When the outer ferrule is crimped on our data cable, it would crush the foil-wrapped pairs inside and spoil their impedance. Design the support that goes under the braid and takes that squeeze.

The cable's core is 7.0 mm across. The ferrule ends up as a hexagon, 8.4 mm across flats inside and 10 mm long, and the packed braid needs 0.2 mm a side. The jacket's cut end is level with the ferrule's rear end, and the braid comes out from under it there. The support is pushed in from the cable's open end, between core and braid, and must cut neither. It stays in place for life, in dry rooms. 200,000 a year.

A closed ring resists crimping far better than a split one, so this is a plain length of brass tube, C260, 8 mm outside with a 0.4 mm wall. Its 7.2 mm bore slides over the core with 0.1 mm a side, and its outside leaves the braid its 0.2 mm under the ferrule's flats.

It is 9 mm long. With its front end level with the ferrule's, it stops 1 mm short of the jacket, which gives the braid room to rise onto it.

Stock tube needs only sawing. Tumbling then takes off the burrs, which would otherwise cut braid or foil as the sleeve goes in. Nickel plating gives the braid a clean surface to press on.

The model, in CadQuery:

```python
"""Sleeve."""

import cadquery as cq

SLEEVE_D = 8
SLEEVE_WALL = 0.4
SLEEVE_L = 9

result = (
    cq.Workplane("XY")
    .circle(SLEEVE_D / 2)
    .circle(SLEEVE_D / 2 - SLEEVE_WALL)
    .extrude(SLEEVE_L)
)
```
